Background: a robot's removable bin has a dust chamber with a hinged lid, and a water tank round it. This part covers the tank's top, with pump and latch beneath. Datum: floor under the robot's centre, y rear, z up, mm.

- Tank roof: z 58; bosses with 1.75 holes to z 62 at (±28, 139), (±106, 93), (±86, 76).
- Bay: half-width 100.5 at y 61.8, 116.5 at y 94.5; body radius 150; ribs above at z 68.
- Lid: ±77.8, y to 110.1, top z 67.5. Its barb, 10 wide, catches at z 59.4, reaching y 111.2. Above it a finger tab, 18 wide, reaches y 114.1 from z 65.5 up.
- Latch: 34 wide, y 130.5 to the rear wall, up to z 65.5. Its hook, up to 26 wide, passes up at y 117 to 124 and pulls it forward with 7 N.
- Filler cap 17 × 30 at (92.5, 95).
- Pump at (−90, 89): kerb z 64.5, sealed by 1.5 foam.
- Two 3 mm contacts at x −88.7 and −94.7, y 70, reached from the front: clips of 0.3 sheet round the cover's wall, standing on plinths of the tank roof at z 59.5.
- Splashes; 60,000 a year.

The free space is a horseshoe round the lid, 9.5 mm high from the tank roof to z 67.5, just below the ribs. The cover fills it as an upturned ABS tray with 2.4 mm walls and a 2 mm top, and six screws hold it.

Most of its detail comes from what passes through. At the rear a slot lets the hook rise and gives a finger room at the lid's tab. In the wall next to the lid a bar 1.4 mm thick is left standing, and the lid's barb snaps under it with 0.7 mm of overlap.

The hook drags the latch forward with 7 N. Two ribs just ahead of the latch, one each side of the hook, take that pull.

The top's inner face lies at z 65.5, so the foam over the pump's kerb is squeezed from 1.5 to 1 mm. The front corners are cut back to y 70, and notches in the wall's lower edge seat the contacts there. The latch's window is open at the wall's lower edge too, so the mould needs no slide.

CAD program (CadQuery, mm):

```python
"""Bin cover."""

import math
import cadquery as cq

SIDES = (1, -1)  # left, right
DRAFT, SHORT_DRAFT = 0.5, 1  # degrees, on deep moulded walls and on short round ones
WELL_WALL = 2.4
THIN = 1.5
ROUND = WELL_WALL / 2
BODY_R, HEIGHT = 150, 73.5
BAY_Y, BAY_X, BAY_EDGE = 61.8, 100.5, (116.5, 94.5)  # the bin's bay
SMALL = dict(head=4.2, clear=2.4)
BIN_Y = 62.8
BIN_GAP = 0.7
BIN_WALL = 2.4
ROOF_TOP = 58
BIN_TOP = 67.5
LID_X = 77.8
LID_Y = 110.1
LID_R = 3
BIN_SCREWS, BIN_SEAT = [(s * x, y) for x, y in ((28, 139), (106, 93), (86, 76)) for s in SIDES], 63.5
LATCH_X = 17
LATCH_Y = 130.5
LATCH_Z = (39.5, 65.5)
HOOK_Y = (117, 124)
FILL_AT = (92.5, 95)
FILL = (17, 30)
CORNER_Y = 70
CONTACT_X = (-88.7, -94.7)
CONTACT_W = 3
CONTACT_T = 0.3
CONTACT_FOOT = 59.5


def tan(degrees):
    return math.tan(math.radians(degrees))


def block(x0, x1, y0, y1, z0, z1):
    return cq.Workplane("XY").box(x1 - x0, y1 - y0, z1 - z0, centered=False).translate((x0, y0, z0))


def flared(x0, x1, y0, y1, z0, z1, radius=0):
    """A drafted block: it has this size at z0 and widens on its way to z1."""
    grow = abs(z1 - z0) * tan(DRAFT)
    sketch = cq.Sketch().rect(x1 - x0 + 2 * grow, y1 - y0 + 2 * grow)
    if radius:
        sketch = sketch.vertices().fillet(radius + grow)
    wide_end = cq.Plane(((x0 + x1) / 2, (y0 + y1) / 2, z1), (1, 0, 0), (0, 0, 1 if z0 > z1 else -1))
    return cq.Workplane(wide_end).placeSketch(sketch).extrude(abs(z1 - z0), taper=DRAFT)


def cones(diameter, z0, z1, draft, places):
    """Round bosses or pins with draft, of this diameter at z0 and wider at z1."""
    r = diameter / 2
    cone = cq.Solid.makeCone(r, r + (z1 - z0) * tan(draft), z1 - z0, cq.Vector(0, 0, z0))
    return cq.Workplane("XY").pushPoints(places).eachpoint(lambda at: cone.moved(at))


def bay_side(y):
    run = (BAY_EDGE[0] - BAY_X) / (BAY_EDGE[1] - BAY_Y)
    return BAY_X - BIN_GAP + (y - BAY_Y) * run, y


def plate(inset, top, *corners):
    """A drafted plate on the roof, from the right half of its plan."""
    outline = [*corners, *[(-x, y) for x, y in corners[::-1]]]
    plan = cq.Workplane("XY", origin=(0, 0, ROOF_TOP)).polyline(outline).close()
    if inset:
        plan = plan.offset2D(-inset, "intersection")
    return plan.extrude(top - ROOF_TOP, taper=DRAFT)


def ring(inset, top):
    """Round the filter lid's recess."""
    high = top - ROOF_TOP
    main = plate(inset, top, bay_side(CORNER_Y), bay_side(170))
    # the front corners are cut away
    front = plate(inset, top, (LID_X + 3, BIN_Y), (LID_X + 11, 2 * CORNER_Y - BIN_Y))
    r = BODY_R - inset
    body = cq.Solid.makeCone(r, r - high * tan(DRAFT), high, cq.Vector(0, 0, ROOF_TOP))
    # the filter lid's recess; grown, the walls round it, whose corners all have one centre
    x = LID_X + 0.4 + inset
    recess = flared(-x, x, 40, LID_Y + 0.4 + inset, ROOF_TOP, top + 1, LID_R + inset)
    return main.union(front).intersect(cq.Workplane(obj=body)).cut(recess)


LID_CATCH_Z = ROOF_TOP + 2.1

cavity = ring(BIN_WALL, LATCH_Z[1]).faces(">Z").edges().fillet(ROUND)
cover = ring(0, BIN_TOP).cut(cavity)

cover = cover.union(cones(7.2, BIN_SEAT - THIN, BIN_TOP - 1, SHORT_DRAFT, BIN_SCREWS))
rib = flared(13.6, LATCH_X, LATCH_Y - 1.8, LATCH_Y - 0.2, ROOF_TOP + 1, BIN_TOP - 1)  # take the hook's pull
cover = cover.union(rib).union(rib.mirror("YZ"))

# From below: the latch's window, the contacts' seats and the bar that the lid catches under.
cover = (
    cover.cut(block(-13.4, 13.4, LID_Y - 1, LID_Y + 4, ROOF_TOP - 1, LID_CATCH_Z))
    .cut(block(-13.4, 13.4, LID_Y + 1.8, LID_Y + 4, ROOF_TOP, BIN_TOP - 4))
    .cut(flared(-LATCH_X - 0.4, LATCH_X + 0.4, 144, BODY_R + 3, LATCH_Z[1] + 0.2, ROOF_TOP - 1))
)
for x in CONTACT_X:
    half = (CONTACT_W + 0.2) / 2
    cover = cover.cut(
        block(x - half, x + half, CORNER_Y - 1, CORNER_Y + BIN_WALL + 1, ROOF_TOP - 1, CONTACT_FOOT + 2 * CONTACT_T)
    )

# From above: the slot for the hook and the lid's tab.
cover = cover.cut(flared(-13.4, 13.4, LID_Y - 1, HOOK_Y[1] + 0.3, BIN_TOP - 4.5, BIN_TOP + 1, 1))

fill = (
    cq.Workplane("XY", origin=(*FILL_AT, BIN_TOP - 3))
    .slot2D(FILL[1] + 0.6, FILL[0] + 0.6, 90)
    .extrude(HEIGHT - BIN_TOP + 3)
)
screw_holes = cq.Workplane("XY").pushPoints(BIN_SCREWS).circle(SMALL["clear"] / 2).extrude(HEIGHT)
cover = (
    cover.cut(fill)
    .cut(cones(SMALL["head"] + 0.5, BIN_SEAT, HEIGHT, DRAFT, BIN_SCREWS))
    .cut(screw_holes)
)

result = cover
```
